- Joins two folding blades to a drone motor's rotor, turning at up to 5,400 rpm.
- Datum: centre of the rotor's top face, z up.
- Rotor: four M3 threads at (±9, ±9). The shaft's head, 16 mm across, stands up 2.5 mm and sets the centre. The rotor's top slopes away, to 2.8 mm below the datum at 41 mm radius.
- Blade pivots at y ±48: each an M8 bolt through a 17 mm long sleeve, with a bridge above whose underside is at z 24. The bolt's end reaches z -2, and it clamps with 11.8 kN.
- Blade roots are 26 mm across.
- Each blade pulls outward with 1.6 kN and lifts with 65 N, 240 mm from the axis.
- Outdoors; 1,800 a year.

The bolts' threads and the blades' lift set this piece, and both ask for a strong alloy: 7075-T6, milled from plate.

The arms are 7 mm thick, which puts the sleeves' tops at the bridge. Beside the bolt 18 mm of width remains. If the bridge gave no help, 65 N at 192 mm would bend it to about 85 MPa. A 2 mm boss below each pivot lengthens the M8 thread to 9 mm and still clears the sloping rotor.

The middle thickens to an 11 mm pad, 28 mm square, for the four M3 screws. A 16 mm recess underneath, 3 mm deep, centres on the shaft's head without bottoming on it. Three posts end at 23.5 mm, half a millimetre under the bridge, so that the sleeves alone take the bolts' force.

The part in build123d (millimetres):

```python
"""Propeller yoke."""

import math
from functools import cache
from build123d import *

CLEAR = {3: 3.4, 4: 4.5}  # clearance holes
SPACER_D = 16
SHAFT_HEAD = 2.5
PIVOT_R, ROOT_D, YOKE_T, YOKE_PAD, YOKE_POST, YOKE_BOSS = 48, 26, 7, 11, 23.5, 2
YOKE_SCREWS = [(x, y) for x in (-9, 9) for y in (-9, 9)]
BOLT_D = 8
LOW, HIGH = (Align.CENTER, Align.CENTER, Align.MIN), (Align.CENTER, Align.CENTER, Align.MAX)
Z = Vector(0, 0, 1)


def aim(at, z, x=None):
    """A place at a point, with its z (and x) along the given ways."""
    return Location(Plane(at, x_dir=x, z_dir=z))


def drill(d, depth, *places, point=False):
    """Holes from each place down its -z; point: they end in the drill's cone."""
    with Locations(*places):
        Cylinder(d / 2, depth, align=HIGH, mode=Mode.SUBTRACT)
        if point:
            with Locations(Pos(0, 0, -depth) * Rot(180, 0, 0)):
                Cone(d / 2, 0, d / 2 / math.tan(math.radians(59)), align=LOW, mode=Mode.SUBTRACT)


def dog_bone(waist):
    with BuildSketch() as bone:
        Rectangle(waist, 2 * PIVOT_R)
        with Locations((0, PIVOT_R), (0, -PIVOT_R)):
            Circle(ROOT_D / 2)
        fillet(bone.vertices().filter_by(lambda v: abs(abs(v.X) - waist / 2) < 0.01), 8)
    return bone.sketch


@cache
def make_propeller_yoke():
    pivots = [(0, s * PIVOT_R, YOKE_T) for s in (1, -1)]
    with BuildPart() as yoke:
        with BuildSketch() as plan:
            add(dog_bone(20))
            Polygon((15, 15), (10, 25), (-10, 25), (-15, 15), (-15, -15), (-10, -25), (10, -25), (15, -15), align=None)
            fillet(plan.vertices().filter_by(lambda v: abs(v.Y) < 26), 8)
        extrude(amount=YOKE_T)
        with BuildSketch():
            RectangleRounded(28, 28, 5)
        extrude(amount=YOKE_PAD)
        with BuildSketch():
            Circle(3.5)
            with Locations((0, 27), (0, -27)):
                RectangleRounded(15, 7, 3)
        extrude(amount=YOKE_POST)
        with Locations(*((x, y, 0) for x, y, _ in pivots)):
            Cylinder(7, YOKE_BOSS, align=HIGH)
        drill(BOLT_D, YOKE_T + YOKE_BOSS, *pivots)
        drill(CLEAR[3], YOKE_PAD, *((x, y, YOKE_PAD) for x, y in YOKE_SCREWS))
        drill(SPACER_D, SHAFT_HEAD + 0.5, aim((0, 0, 0), -Z))  # centres on the shaft's head
    return yoke.part


result = make_propeller_yoke()
```
